Along each side of a router's slotted bed there is an open gap through which chips would fall in right beside a guide shaft. Design the strip that covers it.

- The strip rests on two end plates, 15 thick and 540 over their outer faces, with nothing between them.
- Each plate has an M4 thread in its top, 10 in from the plate's end and midway through its thickness.
- The bed lies on the same tops, is 15 thick, and its edge is 20.2 in from the plates' ends.
- Gantry uprights run past 3 mm outside the plates' ends.
- It should also stop chips from being swept off the bed's side into the uprights' path.
- Load: its own weight and a resting hand, no stock.
- 1,600 a year, the same piece for both sides.

A flat strip held only at its ends would be too limp. I use an angle, 20 wide, 22 high and 2 thick: the upright leg raises the second moment of area from 13 to about 3,800 mm⁴. An angle that is free between its ends also bows sideways under a downward load, which leaves about 2,400 mm⁴ of that, so 20 N at mid-span bends it by about 0.3 mm down and 0.2 mm outward, far less than the room beside the uprights.

The foot fills the gap to within 0.2 mm of the bed. The leg stands flush with the plates' ends, 3 mm clear of the uprights, and rises 7 mm above the bed as a low fence for chips.

The section is constant, so it is extruded in 6063-T6, sawn to 540, drilled for one M4 screw at each end and anodised. The holes are symmetrical along its length, so turning it round makes the other side.

The part in FreeCAD (millimetres):

```python
"""Bed strip."""

import FreeCAD as App
import Part
from FreeCAD import Vector

CLEARANCE = {3: 3.4, 4: 4.5, 5: 5.5, 6: 6.6, 8: 9.0}
BASE_L = 540
PLATE_T = 15
STRIP_W, STRIP_H, STRIP_T = 20, 22, 2

ENDS = (PLATE_T / 2, BASE_L - PLATE_T / 2)  # the end plates' middles
STRIP_SECTION = [(0, 0), (0, STRIP_H), (-STRIP_T, STRIP_H), (-STRIP_T, STRIP_T), (-STRIP_W, STRIP_T), (-STRIP_W, 0)]
STRIP_SCREWS = [
    Part.makeCylinder(CLEARANCE[4] / 2, STRIP_T, Vector(-STRIP_W / 2, y, 0))
    for y in ENDS
]

points = [Vector(x, 0, z) for x, z in STRIP_SECTION]
section = Part.Face(Part.makePolygon(points + points[:1]))

bar = section.extrude(Vector(0, BASE_L, 0))
bar = bar.cut(STRIP_SCREWS)

result = bar
Part.show(result)
```
